A pair of these arms carries each finger of an air gripper and passes on up to 1.02 N m while it swings from 3.4 degrees inward to 90 outward among chips and coolant. From the shaft's axis: the shaft is 9.97 mm thick, its 3 x 3 x 6 key points toward the other finger and stands out to 6.2 mm, and the finger's plate, 21 mm wide with a 6 mm groove 1.2 deep across its middle, sits at 19 mm on two M3 screws 10.5 mm apart that enter 5.6 mm. The housing has a shoulder 11 mm below the axis, the other finger's shaft is 24 mm away with the same arm, and there is 7 mm of shaft for the arm; the key's play must be taken out. Yearly need: 6,000.

C45 flat bar, milled, broached and tapped, then hardened and tempered, gives keyway and threads that last; nickel plating keeps off the coolant.

The arm fills the 7 mm of shaft and is 21 mm wide like the finger, which leaves 3 mm to its neighbour when both stand upright. Its lower end is an R11 curve, 10 mm below the axis, blended into the sides. No point of that end lies more than 10.6 mm from the axis, so it turns 0.4 clear of the shoulder; swung right out, the flank lies 0.5 above it.

A tongue 5.94 wide and 1 mm high locates the finger, which rests on the flats beside it. The keyway ends at 6.4 mm, 0.2 beyond the key. An M3 hole from the side lets a set screw press on the key and hold the arm.

CAD program (build123d, mm):

```python
"""Arm."""

from math import sqrt
from build123d import *

PITCH = {3: 0.5, 4: 0.7, 5: 0.8, 6: 1.0}  # ISO metric coarse
SINK = {3: 3.6, 4: 4.6, 5: 5.8, 6: 7.0}  # countersink at a thread's mouth
LEAD = 0.3
BEARING_BORE = 10
SHAFT_D = BEARING_BORE
KEY_W = 3
HUB_KEY_DEPTH = 1.4
KEY_PLAY = 0.02
HUB_KEY_TO = SHAFT_D / 2 + HUB_KEY_DEPTH
ARM_W, ARM_T, ARM_H, ARM_CORNER_R = 21, 7, 19, 0.8
ARM_END, ARM_END_R, ARM_BLEND_R = 10, 11, 8  # the round end, below the shaft, and its blends into the sides
ARM_CREASE = ARM_END_R - ARM_END - sqrt(ARM_END_R ** 2 - (ARM_W / 2) ** 2)
TONGUE_W = 6
TONGUE_H = 1
TONGUE_PLAY = 0.06
SCREW_M = 3
SCREW_X = ARM_W / 4
SCREW_THREAD = 7
SCREW_DEPTH = 9
SET_M = 3


def tapped(size, thread, drilled):
    """A countersunk tapped hole at each current place."""
    CounterSinkHole(size / 2, SINK[size] / 2, thread, counter_sink_angle=90)
    Hole((size - PITCH[size]) / 2, drilled)


def arm_top():
    """The arm's corners above its round end, from +x to -x."""
    w, tongue = ARM_W / 2, (TONGUE_W - TONGUE_PLAY) / 2
    top = ARM_H + TONGUE_H
    right = [(w, ARM_CREASE), (w, ARM_H), (tongue, ARM_H), (tongue, top - LEAD), (tongue - LEAD, top)]
    return right + [(-x, y) for x, y in right[::-1]]


with BuildPart() as arm:
    with BuildSketch() as outline:
        with BuildLine():
            Polyline(*arm_top())
            ThreePointArc((-ARM_W / 2, ARM_CREASE), (0, -ARM_END), (ARM_W / 2, ARM_CREASE))
        make_face()
        for height, radius in ((ARM_CREASE, ARM_BLEND_R), (ARM_H, ARM_CORNER_R)):
            fillet(outline.vertices().filter_by(lambda v: abs(abs(v.X) - ARM_W / 2) + abs(v.Y - height) < 0.01), radius)
        Circle(SHAFT_D / 2, mode=Mode.SUBTRACT)
    extrude(amount=ARM_T)
    chamfer(arm.edges().filter_by(GeomType.CIRCLE).filter_by(lambda edge: edge.is_closed), LEAD)
    with BuildSketch():
        Rectangle(HUB_KEY_TO, KEY_W + KEY_PLAY, align=(Align.MAX, Align.CENTER))
    extrude(amount=ARM_T, mode=Mode.SUBTRACT)
    with Locations(*[Location((s * SCREW_X, ARM_H, ARM_T / 2), (-90, 0, 0)) for s in (-1, 1)]):
        tapped(SCREW_M, SCREW_THREAD, SCREW_DEPTH)
    with Locations(Location((-ARM_W / 2, 0, ARM_T / 2), (0, -90, 0))):
        tapped(SET_M, ARM_W / 2 - HUB_KEY_TO, ARM_W / 2)

result = arm.part
```
